- Fixed half of the mark that sets a robot's base joint to zero. A 3 mm gauge bridges the joint and must drop into both halves.
- Datum: the joint's vertical axis; heights from the mounting floor.
- Moving half: a keyway 3 mm wide in the turret, its floor 85 mm from the axis, open at the turret's underside at height 171.
- Pedestal: a vertical flat 78.5 mm from the axis, with a ledge at height 157. The ledge is only 0.5 mm deep at its middle, and 0.3 mm at 5 mm to either side. The pedestal's top is at 170.
- Inside the pedestal wall a shaft seal fills everything within 75 mm of the axis from height 163 up; nothing may break into its bore.
- Only hand force from the gauge. Splash and chips.
- 400 needed yearly.

The groove has to line up with the turret's: 3 mm wide, with its floor 85 mm from the axis. At that radius 0.05 mm of side play costs only 0.03°, so ordinary milling in 6061 is accurate enough.

The block is 10 mm wide, 12 high and 10 deep. It stands on the ledge, which keeps it from turning on a single screw, and ends at height 169, 1 mm under the pedestal's top. The ledge is so shallow that the block's lower back edge must stay sharp, broken by 0.1 mm at most. The groove is cut 3.5 mm into the outer face and opens upward, toward the turret.

One M2.5 screw is sunk in a 5 mm counterbore below the groove. It lies 2 mm under the block's middle, at height 161. Its thread then tops out at 162.3, just below the seal's bore at 163. The screw's 2.9 mm hole lets the block sit 0.2 mm to either side, which is 0.13°. So the screw is tightened only with the turret at its measured zero and the gauge in both grooves.

CAD program (FreeCAD, mm):

```python
"""Zero block.

The origin is the middle of its back face, 78.5 from the joint's axis and 163 above the floor; z points away from the axis and y up.
"""

import FreeCAD as App
import Part
from FreeCAD import Vector

ZERO_KEY = (3, 8)  # width of the groove, and a default depth that this block does not use
CLEARANCE = {2.5: 2.9, 3: 3.4, 4: 4.5, 5: 5.5, 6: 6.6, 8: 9}
COUNTERBORE = {2.5: 5, 3: 6, 4: 8, 5: 9.5, 6: 11}
ZERO_BLOCK, ZERO_SEAT, ZERO_SCREW = (10, 12, 10), 78.5, -2
J1_KEY_R = 85  # floor of the zero keyways in the block and the turret's nub


def zero_key(place, depth=ZERO_KEY[1]):
    """A keyway sunk into a face; it opens along the place's x, and its round end touches the origin."""
    width = ZERO_KEY[0]
    r, end = width / 2, width / 2 + 6
    round_end = Part.Arc(Vector(r, r, 0), Vector(0, 0, 0), Vector(r, -r, 0)).toShape()
    sides = Part.makePolygon([Vector(r, -r, 0), Vector(end, -r, 0), Vector(end, r, 0), Vector(r, r, 0)])
    profile = Part.Face(Part.Wire([round_end] + sides.Edges))
    return profile.extrude(Vector(0, 0, -depth)).transformed(place.toMatrix())


ZERO_BLOCK_SEAT = Vector(0, ZERO_SCREW, 6)
ZERO_BLOCK_KEY = (App.Placement(Vector(0, 1.5, ZERO_BLOCK[2]), App.Rotation(Vector(0, 0, 1), 90)), ZERO_SEAT + ZERO_BLOCK[2] - J1_KEY_R)

# A counterbore rises from its seat, the drill sinks into it.
counterbore = Part.makeCylinder(COUNTERBORE[2.5] / 2, ZERO_BLOCK[2] - 6, ZERO_BLOCK_SEAT)
drill = Part.makeCylinder(CLEARANCE[2.5] / 2, 6.5, ZERO_BLOCK_SEAT, Vector(0, 0, -1))

part = Part.makeBox(*ZERO_BLOCK, Vector(-ZERO_BLOCK[0] / 2, -ZERO_BLOCK[1] / 2, 0))
part = part.cut(zero_key(*ZERO_BLOCK_KEY))
part = part.cut(counterbore).cut(drill)

result = part.removeSplitter()
Part.show(result)
```
